Please design the lower skin of a robot's forearm, a hollow box 115 mm high. It closes the box and carries its share of the bending.

All distances run from the elbow axis along the forearm. The skin starts at a round hub of 120 mm radius and ends at a round motor well of 74 mm radius, centred at 1,370 mm. Between them it fits inside two steel side walls, whose inner faces stand 81 mm off the centreline at the elbow axis and 74 mm at the wrist.

Fitters must reach two cable gland nuts inside, at 305 and 1,235 mm, and two motor plugs at 1,308 mm. What they reach through has to be shut against cardboard dust. Near the hub, at 240 mm, the forearm's bending moment is 1.2 kN m. Sixty are needed yearly.

The skin is a flat plate with access holes, so I laser-cut it from 4 mm S235 and weld it to hub, walls and well.

Two openings of 130 x 90 mm let a hand in. The first is centred under the gland at 305 mm. The second is centred at 1,200 mm: it still lies under the gland at 1,235 mm and lets fingers reach forward to the plugs, and it leaves 31 mm of skin before the well.

The first opening sits where bending is high. Beside it, 2 x 34 mm of skin remain, 276 mm² in all. If the skins took the whole moment, the force would be 1.2 kN m / 0.111 m = 10.8 kN, or 39 N/mm². The corners have a 20 mm radius, which lowers the stress peaks there.

Four M5 threads round each opening, at ±75 and ±55 mm, hold a cover against the dust. They are tapped after welding.

CAD program (FreeCAD, mm):

```python
"""Forearm bottom."""

import math
import FreeCAD as App
import Part
from FreeCAD import Vector

FOREARM = 1370  # elbow axis to wrist axis


def grid(xs, ys):
    return [(x, y) for x in xs for y in ys]


def both(size):
    return (-size, size)


FORE_T = 4
FORE_ROOT = 170
FORE_TIP = 156
FORE_TAPER = math.degrees(math.atan((FORE_ROOT - FORE_TIP) / 2 / FOREARM))
HUB_D = 240
FORE_CONDUIT_X = 305
HAND_HOLES = grid((FORE_CONDUIT_X, 1200), [0])
HAND_HOLE = (130, 90)
HAND_SCREWS = grid(both(75), both(55))


def polar(r, degrees):
    return (r * math.cos(math.radians(degrees)), r * math.sin(math.radians(degrees)))


def disc(r, x=0):
    return Part.Face(Part.Wire(Part.makeCircle(r, Vector(x, 0, 0))))


def fore_plan(inset):
    """The forearm from above, about the elbow axis, from the hub's outside to the round tip."""
    r = FORE_TIP / 2 - inset
    x, y = polar(r, 90 - FORE_TAPER)
    root = y + (FOREARM + x) * math.tan(math.radians(FORE_TAPER))
    points = [
        Vector(FOREARM + x, y, 0),
        Vector(0, root, 0),
        Vector(0, -root, 0),
        Vector(FOREARM + x, -y, 0),
    ]
    edges = [Part.LineSegment(a, b).toShape() for a, b in zip(points, points[1:])]
    edges.append(Part.Arc(points[-1], Vector(FOREARM + r, 0, 0), points[0]).toShape())
    return Part.Face(Part.Wire(edges)).cut(disc(HUB_D / 2))


WELL_R = FORE_TIP / 2 - FORE_T


def skin_outline():
    keep = Part.makePlane(FOREARM - 30, 2 * FORE_ROOT, Vector(0, -FORE_ROOT, 0))
    return fore_plan(FORE_T).common(keep).cut(disc(WELL_R, FOREARM))


HAND_THREADS = [(x + dx, y + dy) for x, y in HAND_HOLES for dx, dy in HAND_SCREWS]

part = skin_outline().extrude(Vector(0, 0, FORE_T))

cutters = []
for x, y in HAND_HOLES:
    length, width = HAND_HOLE
    window = Part.makeBox(length, width, FORE_T + 2, Vector(x - length / 2, y - width / 2, -1))
    corners = [e for e in window.Edges if e.BoundBox.ZLength > FORE_T]
    cutters.append(window.makeFillet(20, corners))
for x, y in HAND_THREADS:
    cutters.append(Part.makeCylinder(5 / 2, FORE_T + 2, Vector(x, y, -1)))

result = part.cut(cutters)
Part.show(result)
```
